We need a separate seat for a small hand valve that must shut gas-tight under finger force.

It sits in a stainless pocket 7.0 mm in diameter and 3 mm deep. The last 0.5 mm of the pocket narrows to 6.8 mm, and a 4 mm hole leads on from its floor. A hard steel stem with a 60 degree cone comes down on the seat from the open side; it must touch at a diameter of 4 mm, level with the pocket's mouth. Screwed down hard by hand, it presses with about 250 N.

Air, nitrogen and solvent vapour flow through, and the free bore has to be 3 mm or more. With the valve shut, the gas can push the seat outward with up to 4 N. Two go into each oven, 800 a year.

A steel cone on a steel edge would need lapping to seal at finger force. A soft seat beds in round the cone by itself. PCTFE is soft enough for that, creeps less than PTFE and stands solvent vapour.

The seat is a plain ring, turned from rod: 3 mm thick to fill the pocket, with a 4 mm bore whose front edge is the sealing line. At 7.08 mm it is 0.08 mm larger than the pocket, and that press fit holds it against the 4 N.

The inner end tapers to 6.4 mm over the last millimetre. This starts the seat in the pocket and clears the narrow part at the bottom, so it goes right down to the floor. There, 250 N on a ring from 4 to 6.4 mm makes 13 MPa, about a third of what the plastic bears.

The model, in build123d:

```python
"""Valve seat, drawn upside down: the sealing face, level with the pocket's mouth, is at z = 0, and z runs toward the pocket's floor."""

from build123d import *

ORIFICE = 4
SEAT_D = 7
SEAT_T = 3
SEAT_TIGHT = 0.08


def turned(*steps, mode=Mode.ADD):
    """A revolved profile of (diameter, z) steps."""
    with BuildSketch(Plane.XZ) as profile:
        Polygon((0, steps[0][1]), *[(d / 2, z) for d, z in steps], (0, steps[-1][1]), align=None)
    revolve(profile.sketch, Axis.Z, mode=mode)


with BuildPart() as seat:
    turned((SEAT_D + SEAT_TIGHT, 0), (SEAT_D + SEAT_TIGHT, SEAT_T - 1), (SEAT_D - 0.6, SEAT_T))
    Hole(ORIFICE / 2)

result = seat.part
```
